Close the open outer end of a drone's arm. The arm is an aluminium tube, 16 mm outside and 15 mm inside, so its bare edge is only 0.5 mm wide and could cut a hand or a pool liner. Take the tube's end face as the datum: a foam core fills the bore up to 4.2 mm inside it. Nothing limits the length outward, but the craft barely floats, so keep the part light. It gets knocks against pool walls and lies in fresh water and sun. It need not be watertight and is never taken off. We need four this year.

Nothing pulls on this part, so a bonded plug is enough. I print it in ASA, which stands sun and water.

The plug is 14.8 mm across, which leaves 0.2 mm on the diameter for glue, and 4 mm long, so it stops just short of the foam. It is hollow, with a 1.6 mm wall, to save weight.

Outside the tube a head 5 mm high covers the end. At 16.6 mm across it stands 0.3 mm proud of the tube all round, so the sharp edge lies behind it. A 4 mm radius rounds the head to take knocks. The plug's end has a 0.4 mm chamfer to start it in the bore. The cap is printed standing on its plug, with support under the overhanging rim.

CAD program (CadQuery, mm):

```python
"""Tube cap."""

import cadquery as cq

TUBE_D = 16
TUBE_WALL = 0.5
TUBE_BORE, GLUE_PLAY = TUBE_D - 2 * TUBE_WALL, 0.2  # the play is on the plug's diameter
CAP_H, CAP_ROUND = 5, 4
CAP_PLUG_L, CAP_WALL = 4, 1.6

plug = (TUBE_BORE - GLUE_PLAY) / 2
cap = (
    cq.Workplane("XY")
    .circle(TUBE_D / 2 + 0.3)
    .extrude(CAP_H)
    .faces(">Z")
    .edges()
    .fillet(CAP_ROUND)
    .faces("<Z")
    .workplane()
    .circle(plug)
    .extrude(CAP_PLUG_L)
    .faces("<Z")
    .edges()
    .chamfer(0.4)
    .faces("<Z")
    .workplane()
    .circle(plug - CAP_WALL)
    .cutBlind(-CAP_PLUG_L)
)

result = cap
```
